Sunglasses touch the side of their display box, so its stiff liner needs a soft cover.

- The core to be covered is 235.5 mm long, 39 mm high and 2 mm thick.
- It has three notches, open at the lower edge, centred at -60, 0 and +60 mm from its middle. Each is 4.2 mm wide and 19.5 mm high, and must stay open for a divider's end.
- The finished top edge is in full view. It should be evenly rounded and lie 40.5 mm above the core's lower edge.
- Covered, the liner must fit a space 3.25 mm thick.
- Both ends butt against neighbouring liners, and the lower edge stands on a soft floor.
- One face is glued to the box's wall.
- The cover must not scratch lenses or shed threads at cut edges.
- 40,000 a year.

A non-woven velvet, 0.5 mm thick, is soft on lenses and does not fray, so its edges need no hem. Two layers on the 2 mm core make 3 mm, within the 3.25 mm allowed.

The cover is one strip with a single straight fold. It rises on one face, rounds over the top at an outside radius of 1.5 mm and comes down the other face. The core ends at 39 mm, so the crown lies at 40.5 mm. The flat blank is about 39 + 39 + 4 = 82 mm wide.

A steel-rule die cuts the strip with its notches, 4.2 x 19.5 mm in both faces, to match the core. The velvet is then glued and folded. All cut edges end where they are hardly seen: at the floor, against the neighbouring liners or round a divider's end.

The model, in CadQuery:

```python
"""Side liner velvet."""

import cadquery as cq

WIDTH = 260
BASE_H = 45
WALL = 9
BOTTOM_T = 3
FELT_T = 1
SEAM = FELT_T + BASE_H
INNER_W = WIDTH - 2 * WALL
VELVET = 0.5
LINER_CORE, DIVIDER_CORE = 2, 3
LINER_T, DIVIDER_T = LINER_CORE + 2 * VELVET, DIVIDER_CORE + 2 * VELVET
PAD_T = 1
LINING_PLAY = 0.5
FLOOR = FELT_T + BOTTOM_T + PAD_T + VELVET
LINER_H = SEAM - FLOOR
TRAY_W = INNER_W - 2 * LINER_T
ROWS = 4
ROW_PITCH = (TRAY_W + DIVIDER_T) / ROWS
CROSS_Y = [(i - (ROWS - 2) / 2) * ROW_PITCH for i in range(ROWS - 1)]
NOTCH_W, HALVING_Z = DIVIDER_T + 0.2, 19
END_PLAY = 0.25
CROSSINGS = [(y, NOTCH_W, 0, HALVING_Z + LINING_PLAY) for y in CROSS_Y]
SIDE_LINER = (TRAY_W - 2 * END_PLAY, LINER_H, LINER_CORE, CROSSINGS)


def notched(strip, notches):
    for x, width, low, high in notches:
        notch = (
            cq.Workplane("XY", origin=(x, 0, low))
            .rect(width, DIVIDER_T)
            .extrude(high - low)
        )
        strip = strip.cut(notch)
    return strip


def cover(length, height, thickness, notches):
    fold_z = height - thickness / 2 - VELVET
    inner = thickness / 2
    outer = inner + VELVET
    velvet = (
        cq.Workplane("YZ")
        .moveTo(-outer, 0)
        .lineTo(-outer, fold_z)
        .threePointArc((0, fold_z + outer), (outer, fold_z))
        .lineTo(outer, 0)
        .lineTo(inner, 0)
        .lineTo(inner, fold_z)
        .threePointArc((0, fold_z + inner), (-inner, fold_z))
        .lineTo(-inner, 0)
        .close()
        .extrude(length / 2, both=True)
    )
    return notched(velvet, notches)


result = cover(*SIDE_LINER)
```
